Six spray nozzles hang from the drone's booms, each on a clamp of its own: 1,200 a year. The clamp must go anywhere along the tube and must not turn on it when a hose tugs or grass brushes past.

Measure from the boom's axis. The boom is a thin aluminium tube, 16 mm outside. The nozzle has a flat lug, 8 mm thick across the boom and 14 mm long along it. The lug's top is 11.5 mm below the axis, an M3 bolt crosses it at 16.5, and the nozzle widens to a shoulder at 21.5. A hose runs along the boom 27 mm below the axis.

Nozzle and hose weigh less than 100 g. Crop chemicals, sun and vibration are daily fare, and the tube must not be dented.

At 1,200 a year a small mould pays, and glass-filled nylon is stiff enough to grip yet kinder to a thin tube than metal.

The shape is one outline carried 14 mm along the boom: a slit ring with a 3.5 mm wall, two ears behind it, and a fork below. It therefore needs only two plain mould halves that part in the middle. Half a degree of draft over 7 mm costs 0.06 mm.

An M3 screw through the ears, 15 mm from the axis, closes the 1.4 mm slit and pinches the tube.

The fork takes the lug in a slot of 8.1 mm between prongs about 3.4 thick. The slot's flat roof meets the lug's top, so the nozzle can't swing on its bolt. The prongs end 21 mm down, half a millimetre above the nozzle's shoulder. Both screw holes run across the mould's opening, so they are drilled afterwards in a jig; that saves slides.

CAD program (FreeCAD, mm):

```python
"""Nozzle clamp."""

import math

import FreeCAD as App
import Part
from FreeCAD import Vector

CROSS_HOLE = 3.2
CLEAR = {2.5: 2.9, 3: 3.4, 4: 4.5, 5: 5.5, 6: 6.6}
DRAFT = 1
BOOM_D = 16
NOZZLE_CLAMP_W, NOZZLE_PINCH_Y = 14, 15
NOZZLE_LUG_T = 8
NOZZLE_TOP = -11.5
NOZZLE_BOLT_Z = -16.5
NOZZLE_SHOULDER = -21.5
FORK_W, FORK_PLAY = 15, 0.1


def rod(d, start, end):
    run = end - start
    return Part.makeCylinder(d / 2, run.Length, start, run)


def clamp_outline(x, inset):
    """The clamp's outline at x, with every side moved into the material by inset."""
    outer = BOOM_D / 2 + 3.5 - inset
    inner = BOOM_D / 2 + inset
    slit = 0.7 + inset
    ear = 5 - inset
    back = NOZZLE_PINCH_Y + 4.5 - inset
    fork = FORK_W / 2 - inset
    bottom = NOZZLE_SHOULDER + 0.5 + inset

    slit_y = math.sqrt(inner**2 - slit**2)
    ear_y = math.sqrt(outer**2 - ear**2)
    fork_z = -math.sqrt(outer**2 - fork**2)
    diagonal = outer * math.sqrt(0.5)

    def line(a, b):
        return Part.LineSegment(Vector(x, *a), Vector(x, *b)).toShape()

    def arc(a, b, c):
        return Part.Arc(Vector(x, *a), Vector(x, *b), Vector(x, *c)).toShape()

    return Part.Wire([
        line((slit_y, slit), (back, slit)),
        line((back, slit), (back, ear)),
        line((back, ear), (ear_y, ear)),
        arc((ear_y, ear), (0, outer), (-fork, fork_z)),
        line((-fork, fork_z), (-fork, bottom)),
        line((-fork, bottom), (fork, bottom)),
        line((fork, bottom), (fork, fork_z)),
        arc((fork, fork_z), (diagonal, -diagonal), (ear_y, -ear)),
        line((ear_y, -ear), (back, -ear)),
        line((back, -ear), (back, -slit)),
        line((back, -slit), (slit_y, -slit)),
        arc((slit_y, -slit), (-inner, 0), (slit_y, slit)),
    ])


def lug_outline(x, growth):
    """The slot for the nozzle's lug at x, with every side moved outwards by growth."""
    y = (NOZZLE_LUG_T + FORK_PLAY) / 2 + growth
    top = NOZZLE_TOP + growth
    bottom = NOZZLE_TOP - FORK_W - growth
    return Part.makePolygon([
        Vector(x, -y, bottom),
        Vector(x, y, bottom),
        Vector(x, y, top),
        Vector(x, -y, top),
        Vector(x, -y, bottom),
    ])


def drafted(outline):
    """Loft an outline from the middle plane to both ends, with draft."""
    half = NOZZLE_CLAMP_W / 2
    offset = half * math.tan(math.radians(DRAFT / 2))
    return Part.makeLoft([outline(-half, offset), outline(0, 0), outline(half, offset)], True, True)


def nozzle_clamp_blank():
    """As moulded, along x: a slit ring with two ears behind, and a fork below for the nozzle's lug."""
    return drafted(clamp_outline).cut(drafted(lug_outline))


clamp = nozzle_clamp_blank()
clamp = clamp.cut(rod(CROSS_HOLE, Vector(0, -FORK_W, NOZZLE_BOLT_Z), Vector(0, FORK_W, NOZZLE_BOLT_Z)))
clamp = clamp.cut(rod(CLEAR[3], Vector(0, NOZZLE_PINCH_Y, -6), Vector(0, NOZZLE_PINCH_Y, 6)))

result = clamp
Part.show(result)
```
